The tool lift's upper link is a tube, 38.1 mm wide and 50.8 mm high. At its rear end a pair of identical side pieces must join it to the lift cylinder and to the rocker. Datum: the link's rear pivot; u runs forward along the tube, v upward.

- Rear pivot: a welded boss, 34.9 mm in diameter.
- Cylinder rod eye: 37 mm wide, 20 mm pin at (95, −50), 16 kN at peak. An M6 screw 38 mm further forward keeps the pin.
- Parking pin: 19 mm, at (13, −105). It locks link and rocker together with the lift up. If someone forgets it and drives the cylinder, it carries 59 kN: 43 from the cylinder's pull, 14 from 250 kg of tools and 2 from the lift's own weight.
- A cross bolt M8 at (153, 103) and a cap above it tie the pair over the tube.
- Rocker: its inner faces are 55 mm apart, and the link's end moves between them.

Outdoors, with dust and rain. 80 a year.

Apart from the rear pivot, these points lie off the tube's axis, so the piece is a profiled plate welded to the tube's side: S235, 6.35 mm, laser-cut. Two of them and the tube are 50.8 mm wide, which leaves 2.1 mm to the rocker on each side.

The plate runs 335 mm forward along the tube, to spread the cylinder's force over a long weld.

At the rod's eye each plate takes 8 kN: 63 MPa of bearing pressure on 20 × 6.35 mm. That hole is reamed after welding, so that both line up.

A lug reaches down to the parking pin, with 28 mm of metal from the hole's centre. A forgotten pin puts 29.5 kN on each plate. That is 245 MPa of bearing pressure, 4% over the steel's 235 MPa yield, so the hole's edge may dent; look at it after such a mistake. The lug doesn't tear out: the 22 mm of metal behind the hole carries 29,500 / (2 × 22 × 6.35) = 106 MPa of shear, and yields at 136. The hole is 19.6 mm, so the pin goes in by hand.

Above the tube a horn rises to the M8 bolt and the cap.

CAD program (build123d, mm):

```python
"""Link cheek. Doubles the upper link's end, holds the rod's eye and rises into the horn. Its lug, inside the rocker, takes the parking pin."""

from build123d import *

PLATE_6 = 6.35
CLEAR = {3: 3.4, 4: 4.5, 5: 5.5, 6: 6.6, 8: 9, 10: 11, 12: 13.5, 16: 17.5}
PIN_BORE = 20
BOSS_HOLE = 35.2
FLAG_REACH = 38
FLAG_SCREW = 6
LINK_L, LIFT_ANGLE = 760, 39.5
LINK_PIVOT = (-89, 779)
PARK_AT = (-732, 1173)
PARK_HOLE = 19.6
PARK_LUG = 28
ROD_EYE = (95 - LINK_L, -50)  # in the upper link's frame
ARM_OVER = 32
HORN_BOLT = (153, 103)


def outline(*corners):
    """A face through corners (u, v) or (u, v, radius)."""
    with BuildSketch() as face:
        Polygon(*[corner[:2] for corner in corners], align=None)
        for u, v, radius in (corner for corner in corners if len(corner) > 2):
            fillet(face.vertices().sort_by_distance((u, v, 0))[0], radius)
    return face.sketch


def level(spot, lean=0):
    """The frame at (x, z) = spot in the middle plane, with its top leaning forward."""
    return Location((spot[0], 0, spot[1]), (0, lean, 0))


LINK_FRAME = level(LINK_PIVOT, LIFT_ANGLE)

u, v = ROD_EYE[0] + LINK_L, ROD_EYE[1]
pu, _, pv = ((LINK_FRAME * Pos(-LINK_L, 0, 0)).inverse() * Pos(PARK_AT[0], 0, PARK_AT[1])).position
with BuildPart() as cheek:
    with BuildSketch(Plane.XZ):
        add(outline((-ARM_OVER, -30, 12), (pu - PARK_LUG, pv - PARK_LUG, 20), (pu + PARK_LUG, pv - PARK_LUG, 20), (pu + PARK_LUG + 10, v - 28, 12), (u + 40, v - 28, 25),
                    (u + 70, -42, 30), (335, -36, 12), (335, 18, 8), (150, 18, 12), (152, 70, 80), (182, 122), (135, 142), (100, 80, 110),
                    (92, 18, 12), (45, 18, 20), (20, 30, 20), (-ARM_OVER, 30, 12)))
        Circle(BOSS_HOLE / 2, mode=Mode.SUBTRACT)
        with Locations((u, v)):
            Circle(PIN_BORE / 2, mode=Mode.SUBTRACT)
        with Locations((pu, pv)):
            Circle(PARK_HOLE / 2, mode=Mode.SUBTRACT)
        with Locations((u + FLAG_REACH, v)):
            Circle(FLAG_SCREW / 2, mode=Mode.SUBTRACT)
        with Locations(HORN_BOLT):
            Circle(CLEAR[8] / 2, mode=Mode.SUBTRACT)
    extrude(amount=PLATE_6 / 2, both=True)

result = cheek.part
```
